- Job: close the open top of a robot's forearm and guide the air tube along it.
- The forearm is two plates, 42 mm apart over their outer faces.
- Datum: x from the elbow axis toward the wrist, z up from the plates' top edges.
- M3 threads in both plates at x 62 and 148, z -4.5.
- A soft 4 mm tube comes over the elbow, runs between the plates 13 mm to the far side of the middle, and leaves again before the wrist. It must slide lengthwise as the joints move.
- The tube dips in near x 46 and rises out near x 158.
- The cover comes off by hand tool; students touch it.
- No load but handling; dry classroom. 300 a year.

A cover with no load to carry can be thin: 1 mm 5052 aluminium, which bends to a 1 mm radius without cracking. It is laser-cut with its holes, bent twice into a channel and powder coated white. No mould is needed for 300 a year.

The channel is 42.4 mm wide inside and straddles the plates. A width of 42 mm would leave no play: a coat of some 0.08 mm on each inner face would bring it to 41.84 mm, 0.16 mm too narrow. Bent to 42.4 mm, it measures 42.24 mm when coated; the screws then draw the sides in. Its top stands 1 mm above their edges, since the bends' inner radius would otherwise ride on the corners. The sides reach 9 mm down, far enough to take four M3 screws 4.5 mm below the edges, and their corners are cut off by 3 mm for the students' hands.

It runs from x 31 to 176, 145 mm in all. Two slots of 16 x 5 mm, at x 46 and 158, let the tube through. They are long because the tube passes the sheet at a slant, and 1 mm wider than the tube so that it slides. Square edges would chafe the soft tube, so they are rounded by 0.3 mm on both faces of the sheet before it is coated.

The part in build123d (millimetres):

```python
"""Forearm cover. x runs toward the elbow, so the brief's x is negative here; y points to the far side, and z = 0 is the plates' top edges."""

import math
from build123d import *

PLATE = 4
FORE_IN = 17
FORE_OUT = FORE_IN + PLATE
CLEAR = {3: 3.4, 4: 4.5}
FORE_TOP = 46
FORE_COVER_SCREWS = [(-148, 41.5), (-62, 41.5)]
FORE_COVER = (-176, -31)
FORE_FLANGE = 11
TUBE_SLOTS, TUBE_SLOT, TUBE_Y = (-158, -46), (16, 5), 13
SHEET, BEND_R = 1, 1
COAT_ROOM = 0.2                 # between each plate and the bare sheet, for the powder coat
SLOT_ROUND = 0.3                # the soft tube slides over the slots' edges


def outline(arcs):
    """A face bounded by arcs (x, y, radius) and their common tangents, anticlockwise; a negative radius is hollow, 0 a corner."""
    runs = []
    for (ax, ay, ar), (bx, by, br) in zip(arcs, arcs[1:] + arcs[:1]):
        way = math.atan2(by - ay, bx - ax) - math.asin((br - ar) / math.hypot(bx - ax, by - ay))
        out = Vector(math.sin(way), -math.cos(way))
        runs.append((Vector(ax, ay) + out * ar, Vector(bx, by) + out * br))
    edges = []
    for (before, start), (end, after), arc in zip(runs[-1:] + runs, runs, arcs):
        if arc[2]:
            edges.append(Edge.make_tangent_arc(start, (start - before).normalized(), end))
        edges.append(Edge.make_line(end, after))
    return Face(Wire(edges))


def facing(point, way, x_dir=None):
    return Plane(point, x_dir=x_dir, z_dir=way).location


def bent(corners, plane):
    """The section of a bent sheet whose outside runs through the corners and turns left at each."""
    ways = [(Vector(b) - Vector(a)).normalized() for a, b in zip(corners, corners[1:])]
    lefts = [Vector(-w.Y, w.X) for w in ways]
    mitres = [lefts[0], *((a + b) / (1 + a.dot(b)) for a, b in zip(lefts, lefts[1:])), lefts[-1]]
    outside = [Vector(c) + m * (BEND_R + SHEET) * (0 < k < len(ways)) for k, (c, m) in enumerate(zip(corners, mitres))]
    arcs = [(p.X, p.Y, (BEND_R + SHEET) * (0 < k < len(ways))) for k, p in enumerate(outside)]
    ends = [Vector(corners[k]) + mitres[k] * SHEET for k in (-1, 0)]
    return plane * outline(arcs + [(ends[0].X, ends[0].Y, 0)] + [(x, y, -BEND_R) for x, y, _ in arcs[-2:0:-1]] + [(ends[1].X, ends[1].Y, 0)])


span = FORE_COVER
half = FORE_OUT + COAT_ROOM
flange = FORE_FLANGE
screws = [(x, y - FORE_TOP) for x, y in FORE_COVER_SCREWS]
slots = TUBE_SLOTS

top, out = BEND_R + SHEET, half + SHEET
with BuildPart() as cover:
    extrude(bent([(out, top - flange), (out, top), (-out, top), (-out, top - flange)], Plane.YZ.offset(span[0])), span[1] - span[0], dir=(1, 0, 0))
    chamfer(cover.edges().filter_by(Axis.Y).group_by(Axis.Z)[0], 3)
    with Locations(*[facing((x, 0, z), (0, 1, 0)) for x, z in screws]):
        Hole(CLEAR[3] / 2)
    if slots:
        with BuildSketch():
            with Locations(*[(x, TUBE_Y) for x in slots]):
                SlotOverall(*TUBE_SLOT)
        extrude(amount=top, mode=Mode.SUBTRACT)
        rims = cover.edges().filter_by_position(Axis.Y, TUBE_Y - TUBE_SLOT[1], TUBE_Y + TUBE_SLOT[1])
        fillet(rims.filter_by(Axis.Z, reverse=True), SLOT_ROUND)

result = cover.part
```
